On a moving gantry, cables fall through an upright sheet-metal box to the pivoting end of an energy chain. The box's outer wall, 2 mm thick, faces an aisle and should flare forward at its foot, beside the chain's end. From the wall's lower front corner, the chain's pivot lies 165 mm forward, and the top of its end bracket 93 mm down; the flare must stay behind the pivot and in the plane of the wall, as the chain passes 19 mm inside it. It carries nothing but its own weight at 0.8 g. Forty are needed a year.

Only a small flat extension of the wall is asked for, so it is cut by laser from 2 mm DC01, as thick as the wall, and welded on edge to edge. That keeps it in the wall's plane and out of the chain's 19 mm.

It is 110 mm long, which ends 55 mm behind the pivot. At the box it is 85 mm high, for a long weld. The upper edge slopes down to 12 mm at the front, so the tip does not run out to a point. Its two corners lead at knee height beside the aisle when the gantry runs forward, and left square in 2 mm sheet they could cut a leg, so both are rounded to 5 mm. The lower edge is level with the box's foot. It weighs under 0.1 kg, so the weld has almost nothing to carry, and it needs neither a fold nor holes.

CAD program (build123d, mm):

```python
"""Drop gusset. Flares the drop's outer wall at its foot, beside the Y chain's end.

The wall's lower front corner, on its outer face, is at x = 440, y = -300, z = -337; forward is -x, the aisle lies toward -y, and z is up.
"""

import math
from build123d import *

SHEET = 2
CHANNEL_X = 510
CHANNEL_W = 140
DROP_W = 300
DROP_Z = -337
DROP_GUSSET = (110, 85)


def outline(corners):
    """A face through corners (u, v), or (u, v, radius) where they are rounded."""
    points, edges, ends = [Vector(*corner[:2]) for corner in corners], [], []
    for k, corner in enumerate(corners):
        here, radius = points[k], corner[2] if len(corner) > 2 else 0
        back, on = (points[k - 1] - here).normalized(), (points[(k + 1) % len(points)] - here).normalized()
        half = math.radians(back.get_angle(on)) / 2
        setback = radius / math.tan(half) if radius else 0
        ends.append((here + back * setback, here + (back + on).normalized() * (radius / math.sin(half) - radius) if radius else None, here + on * setback))
    for (start, middle, end), following in zip(ends, ends[1:] + ends[:1]):
        if middle is not None:
            edges.append(Edge.make_three_point_arc(start, middle, end))
        if (following[0] - end).length > 1e-6:
            edges.append(Edge.make_line(end, following[0]))
    return Face(Wire(edges))


def prism(plane, face, length, mode=Mode.ADD):
    extrude(plane * face, length, dir=plane.z_dir, mode=mode)


def side_view(y):
    """The plane (x, z) at y; it looks toward -y."""
    return Plane.XZ.offset(-y)


x, (long, high) = CHANNEL_X - CHANNEL_W / 2, DROP_GUSSET
with BuildPart() as gusset:
    prism(side_view(SHEET - DROP_W), outline([(x - long, DROP_Z, 5), (x, DROP_Z), (x, DROP_Z + high), (x - long, DROP_Z + 12, 5)]), SHEET)  # the tip is rounded, as it leads beside the aisle

result = gusset.part
```
